- Carries six batteries in and out of a floor robot as one pack. 400 a year.
- Batteries: each 180 wide, 300 long, 275 high, 35 kg; two abreast, three deep, 2 mm apart. A 20 mm bar welded across the front holds them back, and two upright 8 mm rods stand where four corners meet.
- Datum: the rear stop and the bay's steel floor.
- The floor has an opening under the front batteries: 613 to 908 ahead of the stop, from 100 right to 175 left of the middle.
- Side guides: 374 apart. Low-friction tape, 1 mm thick, goes under the tray, 150 each side of the middle.
- Two M6 floor threads: 919 ahead of the stop, 150 each side; the tray may land 2 mm off.
- The door's inner face is 953 ahead at floor level and leans back 8.3°.
- A cart draws the pack out forward by a hook 80 wide and 15 thick, with about 430 N.
- Damp, with acid traces.

Six batteries fill 362 × 904 mm, and the guides allow 374 mm. Thin walls are therefore needed: 2 mm S235, laser cut as one blank, four walls folded up, powder coated. The tray is 370 × 935 mm outside, which leaves 2 mm to each guide and 2 mm beside the batteries.

The floor needs no ribs. Between the tapes it can sag only 1 mm before the bay's floor carries it. Over the floor's opening the sheet carries the batteries itself: as a plate of 275 × 295 mm, held at its edges under 6.4 kPa, it sags about 1 mm more, at about 40 of the steel's 235 MPa. The walls are 70 mm high, enough to keep the batteries in; the leaning door is still about 8 mm away at that height. The corners are left open, so the walls fold freely.

The holes for the floor screws are 11 mm, because the tray may land 2 mm off. Two 8 mm holes take the rods. A slot of 100 × 24 mm in the front wall takes the cart's hook. Above it only 16 mm of sheet is left; whether that stands the pull without bending is to be tested.

CAD program (build123d, mm):

```python
"""Battery tray. The origin lies on the middle line, 723 ahead of the rear stop and 445 below the bay's floor; forward is -y, left is +x."""

import math
from build123d import *

BOTTOM = 445
BATTERY, BATTERY_FRONT, TRAY_T, TRAY_HALF, TRAY_SPAN, TRAY_H = (180, 300, 275), -186, 2, 185, (-212, 723), 70
SLIDE_TAPE = (150, 40, 1)
BATTERY_STOP = (20, 25)
TIE_ROD_L = 300
WIDE_HOLE_D = 11
ADD = Mode.ADD
CUT = Mode.SUBTRACT
UP = (0, 0, 1)
BACK = (0, 1, 0)
LEFT = (1, 0, 0)


def sin(degrees):
    return math.sin(math.radians(degrees))


def cos(degrees):
    return math.cos(math.radians(degrees))


def side(x):
    return Plane.YZ.offset(x)


def seat(point, way):
    """The place of a fastener: its z axis points out of the face that it bears on."""
    return Plane(origin=point, z_dir=way).location


def pair(point, way):
    """A seat on the left and its twin on the right."""
    return [seat((s * point[0], *point[1:]), (s * way[0], *way[1:])) for s in (1, -1)]


def sunk(seats, depth):
    return [at * Pos(0, 0, -depth) for at in seats]


def stadium(w, h):
    return rectangle(w, h, min(w, h) / 2)


def rectangle(w, h, r=0):
    return [(a * w / 2, b * h / 2, r) for a, b in ((-1, -1), (1, -1), (1, 1), (-1, 1))]


def blended(corners, radii, closed):
    """Lines and arcs through corners, each rounded to its radius."""
    stops = []
    for k, (corner, r) in enumerate(zip(corners, radii)):
        if not r:
            stops.append([corner])
            continue
        a, b = (corners[k - 1] - corner).normalized(), (corners[(k + 1) % len(corners)] - corner).normalized()
        half = a.get_angle(b) / 2
        stops.append([corner + a * r * cos(half) / sin(half), corner + (a + b).normalized() * (r / sin(half) - r), corner + b * r * cos(half) / sin(half)])
    edges = []
    for k, stop in enumerate(stops):
        if len(stop) == 3:
            edges.append(Edge.make_three_point_arc(*stop))
        following = stops[(k + 1) % len(stops)][0]
        if (closed or k + 1 < len(stops)) and (following - stop[-1]).length > 1e-6:
            edges.append(Edge.make_line(stop[-1], following))
    return edges


def outline(points):
    face = Face(Wire(blended([Vector(*p[:2]) for p in points], [p[2] if len(p) > 2 else 0 for p in points], True)))
    return face if face.normal_at().Z > 0 else -face


def beside(path, gap, closed=False):
    """The corners of a path, moved by gap to its left."""
    corners, out = [Vector(*p[:2]) for p in path], []
    for k, corner in enumerate(corners):
        a = corner - corners[k - 1] if k or closed else corners[1] - corner
        b = corners[(k + 1) % len(corners)] - corner if k + 1 < len(corners) or closed else a
        a, b = (Vector(-v.Y, v.X).normalized() for v in (a, b))
        moved = corner + (a + b) * (gap / (1 + a.dot(b)))
        out.append((moved.X, moved.Y, a.cross(b).Z))
    return out


def folded(path, t, r):
    """The section of a bent sheet: path is one face, the thickness lies to its left, r is the inside radius."""
    far = beside(path, t)
    radii = [(0, 0) if abs(turn) < 1e-9 else (r + t, r) if turn > 0 else (r, r + t) for _, _, turn in far]
    return [(*p, a) for p, (a, _) in zip(path, radii)] + [(u, v, b) for (u, v, _), (_, b) in zip(far, radii)][::-1]


def pad(plane, points, depth, mode=ADD):
    extrude(plane * outline(points), abs(depth), dir=plane.z_dir * math.copysign(1, depth), mode=mode)


def peg(seats, d, z0, z1, mode=ADD):
    with Locations(*sunk(seats, -(z0 + z1) / 2)):
        Cylinder(d / 2, abs(z1 - z0), mode=mode)


def drill(seats, d, depth, above=1):
    peg(seats, d, -depth, above, CUT)


TRAY_Z = BOTTOM + SLIDE_TAPE[2]
TRAY_HOLES = pair((SLIDE_TAPE[0], BATTERY_FRONT - BATTERY_STOP[0] / 2, BOTTOM), UP)
TIE_RODS = [Pos(0, BATTERY_FRONT + k * (BATTERY[1] + 2) - 1, TRAY_Z + TIE_ROD_L) for k in (1, 2)]  # where the corners of four batteries meet

t, (front, rear), top = TRAY_T, TRAY_SPAN, TRAY_Z + TRAY_H
with BuildPart() as tray:
    pad(Plane.XZ.offset(7 - rear), folded([(-TRAY_HALF, top), (-TRAY_HALF, TRAY_Z), (TRAY_HALF, TRAY_Z), (TRAY_HALF, top)], t, t), rear - front - 14)
    pad(side(7 - TRAY_HALF), folded([(front, top), (front, TRAY_Z), (rear, TRAY_Z), (rear, top)], t, t), 2 * TRAY_HALF - 14)
    drill(TRAY_HOLES, WIDE_HOLE_D, 0, 4)
    drill(TIE_RODS, 8, TIE_ROD_L)
    pad(Plane((0, front, TRAY_Z + 42), x_dir=LEFT, z_dir=BACK), stadium(100, 24), t, CUT)  # the battery cart's hook draws it out

result = tray.part
```
